- The driven side of a robot's thigh: it joins the knee drive to the hip drive.
- Datum: knee axis y, from the leg's mid-plane; z toward the hip axis at z = 380.
- Knee drive: output face at y = 95, pilot 40 mm, six M10 on a 68 mm circle, in places 45° apart with those up and down left free. A fixed nose of 110 mm surrounds it up to y = 92. Peak 647 N m.
- Hip drive: output face at y = 75, 94 mm across, pilot 40, six M8 on a 72 mm circle, placed likewise. Peak 453 N m.
- Cross-bridge, against y = 84: M6 at x = -43, z = 96, 126, 156; 6 mm pins at z = 111, 168.
- Outer cover: four M4-size screws from inside, x = ±17, z = 110 and 265. Its room is 66 mm round the line between the axes at y = 98, and narrows toward its end at y = 113.
- Three cables, on clips 17 mm wide, run outside from one 18 mm drive bore to the other.
- Shank: its cover reaches y = 82.5 and swings past the thigh's inner face as the knee folds, up to 152°.
- 300 a year.

The two output faces lie 20 mm apart, so a flat plate alone cannot meet both. I mill one piece with a 14 mm web, 130 mm wide, between y = 84 and 98. At the knee a 6 mm cap reaches over the fixed nose, with a 112 mm bore round it. At the hip a boss runs inward to the drive.

Knee torque bends the web in its own plane. With two pockets 9 mm deep the section still sees only 647,000 × 65 / 1.68 million = 25 MPa. The screw heads decide the alloy: an M10 at 30 kN presses 283 MPa into the thin cap, about where 6061 yields. 7075-T6 bears it. Six such screws hold 6 × 30 × 0.15 × 34 = 920 N m by friction.

A groove 18 mm wide and 3 deep seats the cable clips. The cover's screw heads are sunk 4 mm into the inner face.

The model, in CadQuery:

```python
"""Thigh member left."""

import math
import cadquery as cq

THIGH = 380


def polar(radius, degrees):
    return radius * math.cos(math.radians(degrees)), radius * math.sin(math.radians(degrees))


def mirrored(*spots):
    """Each spot on both sides."""
    return [(k * u, v) for u, v in spots for k in (1, -1)]


CLEAR = {4: 4.5, 6: 6.6, 8: 9, 10: 11}
CAP_HEAD = {6: 10, 8: 13}  # ISO 4762
PLAY = 0.04
LEAD_IN = 0.4
DOWEL_SLIP = 0.012


class Cartridge:
    """One size of joint drive. z runs toward the output from the seat, where the housing's flange bears on its link."""

    def __init__(self, output_length, flange, output_d, output_screws, pilot, tube):
        self.output_length = output_length  # from the gear's rear to the output face
        self.flange = flange
        self.output_d = output_d
        self.output_screws = output_screws  # bolt circle, thread
        self.pilot = pilot
        self.tube = tube  # outside, wall

    face = property(lambda c: c.flange + c.output_length)

    def output_spots(self):
        """Six of eight places: the two gaps clock the link and let its cable out."""
        return [polar(self.output_screws[0] / 2, angle) for angle in (0, 45, 135, 180, 225, 315)]


S40 = Cartridge(52, 7, 94, (72, 8), 40, (20, 1))
S40L = Cartridge(72, 7, 90, (68, 10), 40, (20, 1))
NOSE_D = 110
PILOT_HEIGHT = 1.5

LEG_SEAT, NOSE_CAP_R, NOSE_CAP_T = 16, 62, 6  # the last two: radius and thickness of the cap that reaches over the knee gear's nose
MEMBER_Y = (84, 98)
MEMBER_R = 65
TRUNK_GROOVE = (18, 3)
CHEEK_SCREWS, CHEEK_SINK = mirrored((17, 110), (17, 265)), 4
BRIDGE_SCREWS = [(-43, z) for z in (96, 126, 156)]
BRIDGE_DOWELS = [(-43, 111), (-43, 168)]


def facing_in(y, z=0):
    """The workplane across Y that looks toward -Y, with coordinates (x, z)."""
    return cq.Workplane("XZ", origin=(0, y, z))


def facing_out(y, z=0):
    """The workplane across Y that looks toward +Y, with coordinates (z, x)."""
    return cq.Workplane("ZX", origin=(0, y, z))


def output_seat(part, c, face, z):
    """The recess and cable hole with which a link sits on a cartridge's output."""
    bore = c.pilot + PLAY
    part = part.copyWorkplane(facing_in(face, z)).cboreHole(c.tube[0] - 2, bore, PILOT_HEIGHT + 0.5)
    mouth = cq.Vector(0, face, z)
    return (
        part.edges("%CIRCLE")
        .filter(lambda e: abs(e.radius() - bore / 2) < 1e-3 and (e.Center() - mouth).Length < 1e-3)
        .chamfer(LEAD_IN)
    )


def make_thigh_member():
    inner, outer = MEMBER_Y
    thickness = outer - inner
    part = (
        facing_in(inner)
        .center(0, THIGH / 2)
        .slot2D(THIGH + 2 * MEMBER_R, 2 * MEMBER_R, 90)
        .extrude(-thickness)
    )

    for u0, u1, v0, v1 in ((27, 55, 60, THIGH - 60), (-55, -27, 175, THIGH - 60)):
        part = part.cut(
            facing_in(outer)
            .center((u0 + u1) / 2, (v0 + v1) / 2)
            .rect(u1 - u0, v1 - v0)
            .extrude(9)
            .edges("|Y")
            .fillet(10)
        )

    part = (
        part.copyWorkplane(facing_out(outer))
        .pushPoints([(z, x) for x, z in BRIDGE_SCREWS])
        .cboreHole(CLEAR[6], CAP_HEAD[6] + 1, 6)
    )
    # Reamed for ISO 2338 m6 pins
    dowel = 6 + DOWEL_SLIP
    part = (
        part.copyWorkplane(facing_in(inner))
        .pushPoints(BRIDGE_DOWELS)
        .cskHole(dowel, dowel + 2 * LEAD_IN, 90)
    )
    part = (
        part.copyWorkplane(facing_in(inner))
        .pushPoints(CHEEK_SCREWS)
        .cboreHole(CLEAR[4], 9.5, CHEEK_SINK)
    )

    # The cap over the nose of the knee gear
    face = LEG_SEAT + S40L.face
    part = part.union(facing_in(inner).circle(NOSE_CAP_R).extrude(-(face + NOSE_CAP_T - inner)))
    part = part.copyWorkplane(facing_in(inner)).hole(NOSE_D + 2, face - inner)
    part = output_seat(part, S40L, face, 0)
    part = (
        part.copyWorkplane(facing_in(face))
        .pushPoints(S40L.output_spots())
        .hole(CLEAR[S40L.output_screws[1]])
    )

    # The boss at the other end
    face = LEG_SEAT + S40.face
    part = part.union(facing_in(face, THIGH).circle(S40.output_d / 2).extrude(-(inner - face)))
    part = output_seat(part, S40, face, THIGH)
    m = S40.output_screws[1]
    part = (
        part.copyWorkplane(facing_out(outer, THIGH))
        .pushPoints([(v, u) for u, v in S40.output_spots()])
        .cboreHole(CLEAR[m], CAP_HEAD[m] + 1, m)
    )

    width, depth = TRUNK_GROOVE
    start = NOSE_CAP_R + 12
    groove = (
        facing_in(outer)
        .center(0, (start + THIGH) / 2)
        .slot2D(THIGH - start + width, width, 90)
        .extrude(depth)
    )
    return part.cut(groove)


result = make_thigh_member()
```
